Three of these carry the planet gears of a gearbox, so we need 3,000 a year. Each is held at one end only, in a carrier hole 11.97 in diameter and 15 deep with a flat floor, which has an 8 mm vent hole through it.

In front of the carrier's face it carries, in order: a 1 mm washer, a gear 21 wide, another 1 mm washer, and a circlip for 12 mm shafts, 1 thick. The gear needs 0.2 of end play. It runs on a needle cage, 12 x 15 x 20, whose rollers roll directly on this part at up to 8,000 rpm; the gear's bore is 15.01.

The gear pushes sideways with 1,704 N at peak, centred 11.6 from the carrier's face. A fixed wall stands 26.5 from that face. Greased for life.

The needles roll on the pin itself, so it has to be a bearing race: 100Cr6, turned from bar, hardened right through and ground.

One diameter, 12 h5, drawn at its middle of 11.996, serves from end to end. It gives the needles a running fit in the 15.01 bore and a press of 0.026 in the carrier, and can be ground in one pass. At the carrier's face bending is 1,704 x 11.6 / 170 mm³ = 116 MPa, low for this steel. The slope at the gear's middle, about 0.5 mrad, is what the gear teeth have to put up with from a pin held at one end.

The length adds up from the floor of the hole: 15 in the carrier, 23.2 for gear, washers and play, 1.1 for the circlip groove and 1.3 of land beyond it, which makes 40.6 in all. That leaves 0.9 to the fixed wall. The end that enters the carrier has a 0.5 chamfer.

The part in CadQuery (millimetres):

```python
"""Planet pin. z runs from its circlip end, at 0, into the carrier, whose face is at z = 25.6."""

import cadquery as cq

LEAD_IN = 0.5  # chamfer on spigots, seats and bores
BURR = 0.3  # broken edge
CAGE_BORE = 12
CAGE_D = 15
CIRCLIPS = {12: (11.5, 1.1, 1, 1.8, 3.3, 1.7), 25: (23.9, 1.3, 1.2, 3, 4.4, 2),
            35: (33, 1.6, 1.5, 3.9, 5.6, 2.5), 62: (65, 2.15, 2, 5.5, 7.3, 2.5)}
PLANET_W, PLANET_FLOAT = 21, 0.2
PIN_D, PIN_END = CAGE_BORE - 0.004, 1.3  # h5 from end to end, as the needles' race
PIN_SINK = 15
WASHER_T = 1
PIN_CLIP_Z = PIN_END + CIRCLIPS[CAGE_BORE][1]
PIN_L = PIN_CLIP_Z + 2 * WASHER_T + PLANET_W + PLANET_FLOAT + PIN_SINK
PIN_GROOVE = (CIRCLIPS[CAGE_BORE][0], PIN_END, CIRCLIPS[CAGE_BORE][1])


def groove_ring(groove, open_d):
    root_d, z, width = groove
    return (
        cq.Workplane("XY", origin=(0, 0, z))
        .circle(open_d / 2)
        .circle(root_d / 2)
        .extrude(width)
    )


pin = (
    cq.Workplane("XY")
    .circle(PIN_D / 2)
    .extrude(PIN_L)
    .faces("<Z").edges().chamfer(BURR)
    .faces(">Z").edges().chamfer(LEAD_IN)
    .cut(groove_ring(PIN_GROOVE, CAGE_D))
)

result = pin
```
